Wanted: the last gear of a curtain drive, which turns the wheel's shaft, 200,000 a year. The shaft is a headed hexagon, 4.6 mm across flats. On it the gear has 3.8 mm of length between the wheel hub and a bearing's inner ring. The bearing's outer ring and its seat, 10.8 mm across, stand still and end flush with the inner ring. It meshes with a hardened steel idler of 50 teeth, module 0.5, profile shift -0.3 and width 3.6 mm, whose axis is 20.5 mm away. The torque is 0.52 N m in use and 0.64 N m at the motor's limit, and can reach 1 N m when someone pulls the curtain hard by hand.

The shaft distance sets the teeth: 2 x 20.5 / 0.5 - 50 = 32, with a shift of +0.3 to match the idler. At 1 N m the tooth force is 1 / 0.008 = 125 N. On a width of 3.6 mm this bends the tooth with about 125 / (3.6 x 0.5 x 0.36) = 190 MPa. Plastic is out, and hardened steel has ample reserve.

I use 42CrMo4, metal injection moulded and hardened to 48 HRC. It comes out with teeth and hexagon finished, and denser than pressed powder, which helps where the hexagon's corners bear.

The gear is a plain disc, 3.6 mm wide, which leaves 0.2 mm of the length free. Its hexagon is 4.75 mm across flats, so it slips onto the shaft as headed. Left loose, it can slide these 0.2 mm to the bearing, and its flat face then rubs on the outer ring and the seat, which stand still. So I have it fixed on the hexagon with retaining compound, pushed against the hub and wiped clean, before the bearing goes on; the 0.2 mm then stays open toward the bearing. The compound is a strong grade for gaps up to 0.25 mm, as it has 0.075 mm to fill on each flat. At 1 N m it is sheared with about 1000 / (6 x 2.7 x 3.6 x 2.3) = 7.5 MPa, which such a grade holds.

The model, in CadQuery:

```python
"""Output gear, along Z. The origin is the middle of the wheel; the lengths named Y run along the shaft, which is Z here, and the bearing is at the upper end."""

import math
import cadquery as cq

SIDES = (-1, 1)
FRONT, REAR = SIDES
PLAY = 0.15  # between mouldings that slide
SHAFT_AF = 4.6
HEX_PLAY = 0.15  # filled with retaining compound, which holds the gear against the hub and off the bearing
MODULE, SHIFT, BACKLASH, PRESSURE_ANGLE = 0.5, 0.3, 0.1, 20
OUTPUT_T = 32
THRUST_Y = {FRONT: -15.2, REAR: 15.9}  # the faces that the gears run between
OUTPUT_Y = (12.15, THRUST_Y[REAR] - PLAY)


def sin(angle):
    return math.sin(math.radians(angle))


def cos(angle):
    return math.cos(math.radians(angle))


def tan(angle):
    return math.tan(math.radians(angle))


def flank(teeth, module, shift):
    """Radius and half thickness (degrees) of a tooth at its root, and at the start, middle and tip of its involute."""
    pitch, involute = module * teeth / 2, lambda angle: math.tan(angle) - angle
    base, root, tip = pitch * cos(PRESSURE_ANGLE), pitch - (1.25 - shift) * module, pitch + (1 + shift) * module
    at_base = (math.pi / 2 + 2 * shift * tan(PRESSURE_ANGLE)) / teeth - BACKLASH / 4 / pitch + involute(math.radians(PRESSURE_ANGLE))
    start = max(base, root + 0.1)
    return [(r, math.degrees(at_base - involute(math.acos(min(base / r, 1))))) for r in (root, start, (start + tip) / 2, tip)]


def spur(teeth, start, end):
    """The output gear has a tooth on Y."""
    half = flank(teeth, MODULE, SHIFT)
    pitch = 360 / teeth
    outline = cq.Workplane("XY", origin=(0, 0, start))
    for k in range(teeth):
        middle = 90 + pitch * k
        rise, fall = [[(r * cos(middle + way * w), r * sin(middle + way * w)) for r, w in half] for way in SIDES]
        outline = outline.lineTo(*rise[0]) if k else outline.moveTo(*rise[0])
        outline = (
            outline.lineTo(*rise[1])
            .threePointArc(rise[2], rise[3])
            .lineTo(*fall[3])
            .threePointArc(fall[2], fall[1])
            .lineTo(*fall[0])
        )
    return outline.close().extrude(end - start)


def hexagon(across_flats, start, end):
    return cq.Workplane("XY", origin=(0, 0, start)).polygon(6, across_flats / cos(30)).extrude(end - start)


result = spur(OUTPUT_T, *OUTPUT_Y).cut(hexagon(SHAFT_AF + HEX_PLAY, *OUTPUT_Y))
```
